One side of our camera ball tilts on a ball bearing, and this is the fixed stub that the bearing runs on. A 4 mm cable has to reach the ball through its middle without chafing.

Take z = 0 at the outer face of the support arm, positive outwards. The arm is nylon, 6 mm thick, with a 23.2 mm hole and three M3 threads on a 34 mm circle. The bearing is a 6804: 20 mm bore, 32 mm outside, 7 mm wide, with an inner ring 23.8 mm across. It sits from z = -8 to -15, and its outer ring turns with the ball. Outside the arm a cap leaves 35 mm of radius and 15 mm of height.

The ball weighs about 0.85 kg; a 3 g landing puts about 13 N here. What matters is that the axis has no slop. 60 a year.

The load is tiny, so fit and the cable decide the part. A bearing seat needs hundredths of a millimetre, which calls for turned metal: 6061-T6 from bar, in one profile.

- The journal is 20.01 mm for a light press in the inner ring, 7 mm long, with a 0.5 mm lead-in.
- Behind it a 23 mm shoulder stops the ring at z = -8. It stays inside the ring's 23.8 mm, so it can't rub on the part that turns.
- The same 23 mm diameter runs on through the arm and centres the stub in its hole.
- A flange of 44 × 3 mm spreads the screws' clamping on the nylon. It has three 3.4 mm holes on the 34 mm circle.

A 12 mm bore runs right through. It leaves 4 mm of wall under the bearing and room for a nylon bush round the cable.

The stub goes in through the arm when the bearing is already in the camera ball. A push from outside would send some hundreds of newtons through the bearing's balls and on into the tilt motor on the other side. So draw the stub home with an M8 bolt through its bore and a 23 mm washer behind the inner ring, while the front of the camera ball is still off.

The model, in build123d:

```python
"""Trunnion."""

import math
from build123d import *

CLEAR = {3: 3.4, 4: 4.5, 5: 5.5}  # clearance holes
BALL_HALF_W = 48
ARM_X = 50
ARM_T = 6
CHEEK_X = ARM_X + ARM_T
BEARING_6804, TRUNNION_FLANGE, TRUNNION_PILOT_D, TRUNNION_BORE, TRUNNION_PCD = (20, 32, 7), (44, 3), 23, 12, 34


def circle_of(pcd, count=4, start=45):
    return [(pcd / 2 * math.cos(a), pcd / 2 * math.sin(a)) for a in (math.radians(start + 360 / count * k) for k in range(count))]


TRUNNION_PILOT_L = CHEEK_X - BALL_HALF_W
TRUNNION_END, JOURNAL_R = -TRUNNION_PILOT_L - BEARING_6804[2], (BEARING_6804[0] + 0.01) / 2  # k5 seat of a 6804
TRUNNION_PROFILE = [(JOURNAL_R - 0.5, TRUNNION_END), (JOURNAL_R, TRUNNION_END + 0.5), (JOURNAL_R, -TRUNNION_PILOT_L), (TRUNNION_PILOT_D / 2, -TRUNNION_PILOT_L),
                    (TRUNNION_PILOT_D / 2, 0), (TRUNNION_FLANGE[0] / 2, 0), (TRUNNION_FLANGE[0] / 2, TRUNNION_FLANGE[1])]

with BuildPart() as trunnion:
    with BuildSketch(Plane.XZ):
        Polygon((TRUNNION_BORE / 2, TRUNNION_END), *TRUNNION_PROFILE, (TRUNNION_BORE / 2, TRUNNION_FLANGE[1]), align=None)
    revolve(axis=Axis.Z)
    with Locations(*((x, y, TRUNNION_FLANGE[1]) for x, y in circle_of(TRUNNION_PCD, 3, 0))):
        Hole(CLEAR[3] / 2)

result = trunnion.part
```
